We need the slider that folds the robot's right fin: a coil draws it 17 mm aft, and it squeezes a soft row and pushes a link. Make five a year, for silty sea water.

Datum, fin spread: x right from the centre line, y aft from the row's front, z up from the lower deck.
- **Row:** 5.2 mm round heads touch y = 0 at x = 20.5 and 41.5, z = 2 to 8, and slide sideways.
- **Rod:** 3 mm, x = 5, z = 5.2. Its bracket, 9 mm high, ends at y = −9.4. A return spring, 4.5 mm across, starts at y = 11.1 and pushes with 2.5 N, rising to 3.3 N as the fin folds.
- **Coil:** 7.3 mm across in its hose, axis x = 12, z = 5.2, up to 10 N. Its stud needs a 3.3 mm hole at y = −7.9 in a 3 mm plate, underside z = 10.2.
- **Link:** 2.3 mm bore at x = 32.4, y = −8.3, z = 13.35 to 15.35.
- **Decks:** the lower, 2 mm thick, has a 3.4 mm slot at x = 23, y = −3.9 to 16.1. The upper starts at z = 16.

The coil pulls 7 mm beside the rod, so the slider must not cock and jam. Its sleeve is 20 mm long: under that pull alone it would jam only at a friction coefficient above 20 / (2 × 7) = 1.4. The row and the link push back about 27 mm from the rod and cock it the other way. At a coefficient of 0.3 that costs up to 1.8 N, so a 10 N pull leaves 10 − 3.3 − 1.8 = 4.9 N to move them. Measure what they need on the first fin. The 3.3 mm bore leaves 0.3 mm for silt and print error.

A 3 mm toe runs in the deck's slot, whose ends limit the stroke to 20 − 3 = 17 mm. A 6 mm skid round the toe runs 0.25 mm above the deck. The skid below and the link's stud above stop the cap turning on the rod.

The pushing face is a plain wall, 23 × 6 mm and 4 mm thick, so the row's heads can slide as they turn. Above it, a 3 mm shelf takes the coil's stud and passes over the rod's bracket with 1.2 mm to spare. A 2 mm stud on the shelf carries the link and ends 0.25 mm under the upper deck, which keeps the link on.

Printing in resin joins these levels in one piece without tooling. It prints top down, on supports.

The model, in OpenSCAD:

```openscad
// Row cap right: the slider. The brief's datum lies at x = 0, y = -59.1, z = 45 here; the axes point the same way.

$fn = 96;
eps = 0.01;

PIN_D = 2;
DECK_T = 2;
LOWER_Z = 43;
SPACER_H = 16;
LOWER_TOP = LOWER_Z + DECK_T;
UPPER_Z = LOWER_TOP + SPACER_H;
STUD_SEAT = 3.3;
EYE_D = 7;
COIL_DROP = 5;
LEVER_T = 3;
ROW_X = 31;
ROW_FRONT = -56.5;
CELL = 21;
ROW_Z = 47;
ROW_H = 6;
ROW_TOP = ROW_Z + ROW_H;
KNOB_SOCKET_D = 5.2;
ROW_BLOCK_T = 4;
GLIDE = 0.25;
ROD_RUN = 3.3;
ROD_X = 5;
ROD_Z = 50.2;
SLEEVE_W = 6;
SLEEVE_Y = [-68, -48];
TOE_D = 3;
SKID_D = 6;
TOE_AT = [23, -61.5];
FIN_COIL_X = 12;
FIN_COIL_Y = -67;
SHELF_Z = ROD_Z + COIL_DROP;
SHELF_TOP = SHELF_Z + LEVER_T;
PIVOT = [22.5, -38.5];
SHANK_W = 5;
LINK_L = 19;
LINK_IN = 14;  // from the pivot to the stud by which its holder is pushed
LINK_IN_ANGLE = -45;  // and its bearing
LEAD_IN = 0.3;

ROW_SPAN = [ROW_X - CELL / 2 - 1, ROW_X + CELL / 2 + 1];
SLEEVE_X = [ROD_X - SLEEVE_W / 2, ROD_X + SLEEVE_W / 2];

face = ROW_FRONT - KNOB_SOCKET_D / 2;
stud = PIVOT + LINK_IN * [cos(LINK_IN_ANGLE), sin(LINK_IN_ANGLE)] - [0, LINK_L];
back = face - ROW_BLOCK_T;
outer_x = stud[0] + SHANK_W / 2;

// A block between two values each of x, y and z.
module block(x, y, z) {
    translate([x[0], y[0], z[0]])
        cube([x[1] - x[0], y[1] - y[0], z[1] - z[0]]);
}

// An upright pin with a lead-in at its top.
module pin(d, length) {
    rotate_extrude()
        polygon([
            [0, 0],
            [d / 2, 0],
            [d / 2, length - LEAD_IN],
            [d / 2 - LEAD_IN, length],
            [0, length]
        ]);
}

// The plate under which the fin coil's terminal hangs.
module shelf() {
    block([SLEEVE_X[0], outer_x],
          [FIN_COIL_Y - EYE_D / 2, FIN_COIL_Y + EYE_D / 2],
          [SHELF_Z, SHELF_TOP]);
}

difference() {
    union() {
        block(ROW_SPAN, [back, face], [ROW_Z, ROW_TOP]);
        block([ROW_SPAN[0], outer_x], [back - 2, back + 2], [ROW_TOP - LEVER_T, SHELF_TOP]);
        shelf();

        // Link stud, rooted in the shelf
        translate([stud[0], stud[1], SHELF_TOP - 1])
            pin(PIN_D, UPPER_Z - GLIDE - SHELF_TOP + 1);

        // Rod sleeve and the post that joins it to the shelf
        block(SLEEVE_X, SLEEVE_Y, [ROD_Z - SLEEVE_W / 2, ROD_Z + SLEEVE_W / 2]);
        block(SLEEVE_X, [SLEEVE_Y[0], back], [ROD_Z, SHELF_Z]);
        block(SLEEVE_X, [SLEEVE_Y[0], FIN_COIL_Y], [ROD_Z, SHELF_TOP - 1]);

        // Toe, rooted in the row block, and its skid
        translate([TOE_AT[0], TOE_AT[1], ROW_Z + 1])
            mirror([0, 0, 1])
                pin(TOE_D, ROW_Z + 1 - LOWER_Z);
        translate([TOE_AT[0], TOE_AT[1], LOWER_TOP + GLIDE])
            cylinder(d = SKID_D, h = ROW_Z - GLIDE - LOWER_TOP - GLIDE);
    }

    // Seat of the fin coil's terminal
    translate([FIN_COIL_X, FIN_COIL_Y, SHELF_Z - eps])
        cylinder(d = STUD_SEAT, h = LEVER_T + 2 * eps);

    // Rod bore
    translate([ROD_X, SLEEVE_Y[1] + eps, ROD_Z])
        rotate([90, 0, 0])
            cylinder(d = ROD_RUN, h = SLEEVE_Y[1] - SLEEVE_Y[0] + 2 * eps);
}
```
